On the right of a robot, a steel cheek carries a large screen from the column. We need the cover that hides it and looks like a short arm. Datum: the column's centre plane, x outward; y rearward from its axis; heights from the floor.

The cheek lies between x 104.5 and 109.3. Its corners (y, height) are (−189, 721), (−176, 717), (−30, 772), (51, 973), (−3, 973), (−70, 805), (−160, 780) and (−173, 783). It has M3 threads at (−110, 772) and (−158, 758) and an 8 mm hole at (2, 912). Two M6 studs with nuts stand out to x 120 at (24, 945) and (−24, 835).

The column is a cylinder of 103 mm radius, up to height 988. The screen's back runs through (−214, 700) and (−191, 792). Keep within x 130.

It carries no load but hands. Painted, indoors, 1,500 a year.

This is a hollow shell with rounded edges, moulded in ABS with 2.5 mm walls and open toward the column. The cheek does the carrying, so the cover only has to hide it and survive hands.

The outline follows the cheek's bend, from the shoulder at height 981 forward to about 2 mm behind the screen. The outer face is at x 124. Its inside is then at 121.5, which clears the studs' ends by 1.5 mm. The outer edges have an 11 mm radius. The inner side starts at x 88 and is cut to the column's curve with 0.3 mm of gap.

Two M3 screws at the front hold it, their heads sunk in 9 mm wells with 2.5 mm floors that rest on the cheek. At the top a 7.6 mm peg enters the cheek's 8 mm hole, so no screw shows at the shoulder. The peg is cored from inside, to avoid a sink mark on the painted face.

CAD program (CadQuery, mm):

```python
"""Right arm. Here x points to the robot's left, so the arm lies at negative x: the brief's x with its sign changed."""

from math import radians, tan
import cadquery as cq

THICK_PLATE = 4.76
CLEAR = {3: 3.4, 4: 4.5, 5: 5.5, 6: 6.6}
THIN_WALL = 2.5
DRAFT = 1
ROOT_R = 0.8
WELL_D, WELL_FLOOR = 9, 2.5
LEFT = (1, 0, 0)
RIGHT = (-1, 0, 0)
COLUMN_R = 103
SEAM = 0.3
ARM_OUTLINE = [(-8, 981, 14), (63, 981, 36), (-24, 765, 90), (-212, 700, 14), (-189, 792, 14), (-76, 812, 20)]
ARM_IN = 88
ARM_OUT = 124
ARM_EDGE = 11
ARM_DRAFT = 1.5
ARM_X = 104.5
ARM_SCREWS, ARM_PEG = [(-110, 772), (-158, 758)], (2, 912)


def pin(point, way, d, length, draft=DRAFT):
    """A drafted round that is d across at its tip and widens that way."""
    cone = cq.Solid.makeCone(d / 2, d / 2 + length * tan(radians(draft)), length, cq.Vector(*point), cq.Vector(*way))
    return cq.Workplane(obj=cone)


def rims(part, centres):
    """Those of the part's edges that are circles about these points."""
    return part.edges().filter(
        lambda edge: edge.geomType() == "CIRCLE"
        and any((edge.arcCenter() - cq.Vector(*centre)).Length < 0.01 for centre in centres)
    )


def well(point, way, d, length, draft=DRAFT):
    """The room of a screw's well: a drafted round with a rounded floor."""
    return rims(pin(point, way, d, length, draft), [point]).fillet(ROOT_R)


def rounded_outline(points, inset=0):
    """A wire through (u, v, corner radius)."""
    outline = cq.Wire.makePolygon([cq.Vector(u, v, 0) for u, v, _ in points], close=True)
    for u, v, radius in points:
        corner = min(outline.Vertices(), key=lambda vertex: (vertex.Center() - cq.Vector(u, v, 0)).Length)
        outline = outline.fillet2D(radius, [corner])
    return outline.offset2D(-inset)[0] if inset else outline


def arm_solid(inset):
    depth = ARM_OUT - ARM_IN
    root = rounded_outline(ARM_OUTLINE, inset)
    tip = root.offset2D(-depth * tan(radians(ARM_DRAFT)), "intersection")[0].translate(cq.Vector(0, 0, depth))
    plane = cq.Plane.named("YZ", (ARM_IN - inset, 0, 0))
    solid = cq.Solid.makeLoft([root, tip], True).moved(cq.Location(plane))
    return cq.Workplane(obj=solid).faces(">X").edges().fillet(ARM_EDGE - inset)


def column(inset, bottom=600, top=1050):
    """The body's column behind the arm, set in by so much."""
    return (
        cq.Workplane("XY", origin=(0, 0, bottom))
        .circle(COLUMN_R - inset)
        .extrude(top - bottom)
        .rotate((0, 0, 0), (0, 0, 1), 180)
    )


def make_left_arm():
    cheek = ARM_X + THICK_PLATE
    part = arm_solid(0).cut(arm_solid(THIN_WALL)).cut(column(-SEAM))
    for y, z in ARM_SCREWS:
        part = part.union(pin((cheek, y, z), LEFT, WELL_D + 4, ARM_OUT - 1 - cheek))
    part = part.union(pin((ARM_X - 0.5, *ARM_PEG), LEFT, 7.6, ARM_OUT - 1 - ARM_X, 0.6))
    part = rims(part, [(ARM_OUT - THIN_WALL, y, z) for y, z in (*ARM_SCREWS, ARM_PEG)]).fillet(ROOT_R)
    for y, z in ARM_SCREWS:
        part = part.cut(well((cheek + WELL_FLOOR, y, z), LEFT, WELL_D, 20))
    holes = (
        cq.Workplane("YZ", origin=(cheek, 0, 0))
        .pushPoints(ARM_SCREWS)
        .circle(CLEAR[3] / 2)
        .extrude(WELL_FLOOR)
    )
    return part.cut(holes).cut(well((ARM_OUT - THIN_WALL, *ARM_PEG), RIGHT, 4, 20, 0.6))


result = make_left_arm().mirror("YZ")
```
